This ring carries a plastic wear ring on a wafer polisher's head and keeps it flat. Datum: centre of the face against the head, z towards the plastic, angles anticlockwise seen from the plastic.

- Head: 260 mm rim, to sit flush. Twelve M4 screws on a 240 mm circle, from 0°, enter 4.3 to 5.4 mm; a 4 mm pin stands on it at 165°. A membrane's edge is clamped inside the screws.
- Wear ring: 258 mm outside, underside at z 10.2, on 0.2 mm of epoxy. Its channel on the 240 mm circle is 6.3 mm wide, 0.8 mm deep. Its bore is milled to 201 mm in place.
- Radial M5 rinse nipples at z 5.5, at 11, 71, 131, 191, 229 and 289°; a vent at 7°. All lead to the bore.

Loads: 1,100 N axial, 1,000 N sideways. Slurry pH 2 to 11, 60 °C. Yearly need: 1,200.

Slurry wets this ring and the screws must not warp it, so it is 316L, turned from cut plate. The epoxy and the wear ring's underside set its thickness at 10 mm.

A rib 6 mm wide and 1 mm high enters the channel with about 0.1 mm of play each side at its filleted root. It bears on the channel's floor at z 11, which holds the epoxy at 0.2 mm. It also backs the screw holes: they are drilled 9 mm deep for 6 mm of full thread, and a drill point could otherwise reach the bond face.

The bore is 201.2 mm, clear of the cutter that finishes the plastic. Inside the screw circle the mounting face stays unbroken for the membrane.

Each M5 mouth is tapped 8 mm deep and narrows to a 3 mm passage. The passages run between the screw holes, and countersinks at the bore leave no burr near the membrane.

The part in FreeCAD (millimetres):

```python
"""Backing ring."""

from math import cos, radians, sin
import FreeCAD as App
import Part
from FreeCAD import Vector

WAFER_D = 200               # SEMI M1
BORE_D = WAFER_D + 1        # wafer pocket 200, cut flush through plastic and epoxy after bonding
BACK_D = 260
BACK_T = 10
BACK_CHAMFER = 0.8
BACK_BORE_D = BORE_D + 0.2  # stands clear of the pocket's cutter
BACK_BORE_CHAMFER = 0.5
BOLT_CIRCLE_D = 240
BOLT_COUNT = 12
BOLT_D = 4
BOLT_PITCH = 0.7
BOLT_THREAD_DEPTH = 6       # full thread; the screws enter 4.3 to 5.4 and are tightened to 1.5 Nm
BOLT_TAP_DEPTH = BOLT_THREAD_DEPTH + 1.8  # with the tap's lead
BOLT_DRILL_DEPTH = 9
PIN_D = 4                   # H7
PIN_DEPTH = 5
PIN_DRILL_D = 3.8
PIN_DRILL_DEPTH = 6
PIN_ANGLE = 165
MOUNT_SINK_D = 4.6
PORT_ROWS = [(11, 4), (229, 2)]
PORT_STEP = 60
PORT_Z = 5.5
PORT_D = 5
PORT_PITCH = 0.8
PORT_THREAD_DEPTH = 8
PORT_DRILL_DEPTH = 11
PORT_SINK_D = 6
PASSAGE_D = 3               # runs straight from the mouth to the bore
PASSAGE_SINK_D = 3.6        # leaves no burr beside the head's membrane
VENT_ANGLE = 7              # a plain vent beside the first passage
PORT_ANGLES = [start + i * PORT_STEP for start, count in PORT_ROWS for i in range(count)]
RIB_CIRCLE_D = BOLT_CIRCLE_D  # the rib also backs the blind holes
RIB_W = 6
RIB_H = 1
RIB_ROOT_R = 0.4
RIB_CHAMFER = 0.2
SEAM_CHAMFER = 0.3          # filled with epoxy


def polar(d, angle, z=0):
    """The point at an angle on a circle about the ring's axis."""
    return Vector(d / 2 * cos(radians(angle)), d / 2 * sin(radians(angle)), z)


def on_rim(angle):
    """The outer mouth of a radial hole, and the unit vector into the steel."""
    return polar(BACK_D, angle, PORT_Z), polar(2, angle + 180)


def from_below(angle):
    """The mouth of a hole in the mounting face, likewise."""
    return polar(BOLT_CIRCLE_D, angle), Vector(0, 0, 1)


def drill(mouth, d, depth):
    """A cutter for a flat-ended hole."""
    point, into = mouth
    return Part.makeCylinder(d / 2, depth, point, into)


def sink(mouth, d):
    """A cutter for a 90 degree countersink, d wide at the mouth and widening on in front of it."""
    point, into = mouth
    return Part.makeCone(d, 0, d, point - into * (d / 2), into)


# Section in the XZ plane
x_in = BACK_BORE_D / 2
x_out = BACK_D / 2
rib_in = (RIB_CIRCLE_D - RIB_W) / 2
rib_out = (RIB_CIRCLE_D + RIB_W) / 2
rib_top = BACK_T + RIB_H
root_z = BACK_T + RIB_ROOT_R
root_mid = RIB_ROOT_R * (1 - cos(radians(45)))

body = Part.makePolygon([
    Vector(rib_out + RIB_ROOT_R, 0, BACK_T),
    Vector(x_out - BACK_CHAMFER, 0, BACK_T),
    Vector(x_out, 0, BACK_T - BACK_CHAMFER),
    Vector(x_out, 0, BACK_CHAMFER),
    Vector(x_out - BACK_CHAMFER, 0, 0),
    Vector(x_in + BACK_BORE_CHAMFER, 0, 0),
    Vector(x_in, 0, BACK_BORE_CHAMFER),
    Vector(x_in, 0, BACK_T - SEAM_CHAMFER),
    Vector(x_in + SEAM_CHAMFER, 0, BACK_T),
    Vector(rib_in - RIB_ROOT_R, 0, BACK_T),
])
inner_root = Part.Arc(
    Vector(rib_in - RIB_ROOT_R, 0, BACK_T),
    Vector(rib_in - root_mid, 0, BACK_T + root_mid),
    Vector(rib_in, 0, root_z),
).toShape()
rib = Part.makePolygon([
    Vector(rib_in, 0, root_z),
    Vector(rib_in, 0, rib_top - RIB_CHAMFER),
    Vector(rib_in + RIB_CHAMFER, 0, rib_top),
    Vector(rib_out - RIB_CHAMFER, 0, rib_top),
    Vector(rib_out, 0, rib_top - RIB_CHAMFER),
    Vector(rib_out, 0, root_z),
])
outer_root = Part.Arc(
    Vector(rib_out, 0, root_z),
    Vector(rib_out + root_mid, 0, BACK_T + root_mid),
    Vector(rib_out + RIB_ROOT_R, 0, BACK_T),
).toShape()
section = Part.Face(Part.Wire(body.Edges + [inner_root] + rib.Edges + [outer_root]))
ring = section.revolve(Vector(0, 0, 0), Vector(0, 0, 1), 360)

# Mounting face: flat, its inner band left clear to clamp the head's membrane
# Blind holes end in the drill's point and are drawn flat
for i in range(BOLT_COUNT):
    mouth = from_below(i * 360 / BOLT_COUNT)
    ring = ring.cut([
        sink(mouth, MOUNT_SINK_D),
        drill(mouth, BOLT_D, BOLT_TAP_DEPTH),
        drill(mouth, BOLT_D - BOLT_PITCH, BOLT_DRILL_DEPTH),
    ])
mouth = from_below(PIN_ANGLE)
ring = ring.cut([
    sink(mouth, MOUNT_SINK_D),
    drill(mouth, PIN_D, PIN_DEPTH),
    drill(mouth, PIN_DRILL_D, PIN_DRILL_DEPTH),
])

# Threaded mouths, then passages and vent through the wall
for angle in PORT_ANGLES:
    mouth = on_rim(angle)
    ring = ring.cut([
        sink(mouth, PORT_SINK_D),
        drill(mouth, PORT_D, PORT_THREAD_DEPTH),
        drill(mouth, PORT_D - PORT_PITCH, PORT_DRILL_DEPTH),
    ])

# One cutter along X for a passage and the countersinks at both its mouths
# The outer countersink widens on past the rim, so that no edge of the cutter touches it
passage_r = PASSAGE_D / 2
sink_r = PASSAGE_SINK_D / 2
sink_depth = sink_r - passage_r
passage = Part.Face(Part.makePolygon([
    Vector(x_in - PASSAGE_D, 0, 0),
    Vector(x_out + PASSAGE_D, 0, 0),
    Vector(x_out + PASSAGE_D, sink_r + PASSAGE_D, 0),
    Vector(x_out - sink_depth, passage_r, 0),
    Vector(x_in + sink_depth, passage_r, 0),
    Vector(x_in, sink_r, 0),
    Vector(x_in - PASSAGE_D, sink_r, 0),
    Vector(x_in - PASSAGE_D, 0, 0),
])).revolve(Vector(0, 0, 0), Vector(1, 0, 0), 360)
for angle in PORT_ANGLES + [VENT_ANGLE]:
    place = App.Placement(Vector(0, 0, PORT_Z), App.Rotation(Vector(0, 0, 1), angle))
    ring = ring.cut(passage.transformed(place.toMatrix()))

result = ring
Part.show(result)
```
